Pulls a wire of up to 50 mm2 against a fixed copper tongue when its screw is turned.
- Datum: the surface on which the wire rests with the terminal open, on the screw axis. Heights run toward the screw head.
- Wire: must pass a 10.0 round gauge.
- Tongue: 11.6 wide, from 11.1 to 13.1 high, with a rib 0.8 deep on the wire side. A pad 8.8 wide lies on it, up to 14.1.
- Screw: M6 x 1, pushing on the pad; it pulls this part forward with 3 kN at 2.5 N m.
- Travel: 10. The underside of a fixed plate at height 29.0 must not be touched.
- The housing leaves 16.4 across. Along the wire there is 6.2 to the wire stop and 6.4 to the outer wall.
- Must not turn with the screw. 200,000 a year.

Four sides and a strong thread are what this clamp needs, and a strip wrapped in a progressive die gives both without machining a block. I use 2 mm S355, 12 long, bent at a 2 mm inside radius.

The ends overlap at the screw, tight on each other. Tapped together they give 4 mm of M6 thread, four turns, where a single layer would give two. The inner end tucks under the outer layer's root, so both layers carry.

At 3 kN each side wall sees 1,500 / 24 = 63 MPa. The floor, a single layer, bends most. A thin wire in its middle gives 3,000 x 12 / 8 = 4,500 N mm if the walls hold its ends fast; over 12 x 2² / 6 = 8 mm3 that is 563 MPa, and up to twice as much as the walls give. The doubled top I estimate at 480 MPa. Both are to be tested. Plain S355 would yield, so the cage is case-hardened, then zinc plated and baked straight afterwards: hydrogen from the plating could otherwise crack the hard steel under the screw's lasting pull.

Inside it is 12 wide, and 10.3 remains between floor and rib, so the gauge passes. Outside it is 16 wide, and the housing stops it turning. After the full 10 of travel its top stands at 28.55, just short of the plate.

The part in CadQuery (millimetres):

```python
"""Terminal cage."""

import cadquery as cq

SCREW_D = 6
CAGE_T = 2
CAGE_R = 2
CAGE_L = 12
CAGE_X = 7
INNER_LAP, OUTER_LAP = 15.5, 17.55  # the inner lap's end bears under the outer one's root

half_t = CAGE_T / 2
x_out, x_in = CAGE_X + half_t, CAGE_X - half_t

# corners of the strip's outer and inner faces, in x and z
outer_bends = [(x_out, INNER_LAP + half_t), (x_out, -CAGE_T), (-x_out, -CAGE_T), (-x_out, OUTER_LAP + half_t)]
inner_bends = [(-x_in, OUTER_LAP - half_t), (-x_in, 0), (x_in, 0), (x_in, INNER_LAP - half_t)]

cage = (
    cq.Workplane("XZ")
    .polyline(
        [(-4.3, INNER_LAP + half_t)]
        + outer_bends
        + [(6, OUTER_LAP + half_t), (6, OUTER_LAP - half_t)]
        + inner_bends
        + [(-4.3, INNER_LAP - half_t)]
    )
    .close()
    .extrude(CAGE_L / 2, both=True)
)

for bends, radius in ((outer_bends, CAGE_R + CAGE_T), (inner_bends, CAGE_R)):
    for x, z in bends:
        cage = cage.edges(cq.selectors.NearestToPointSelector((x, 0, z))).fillet(radius)

# M6 through both laps
screw_hole = (
    cq.Workplane("XY", origin=(0, 0, OUTER_LAP))
    .circle(SCREW_D / 2)
    .extrude(2.5 * CAGE_T, both=True)
)

result = cage.cut(screw_hole)
```
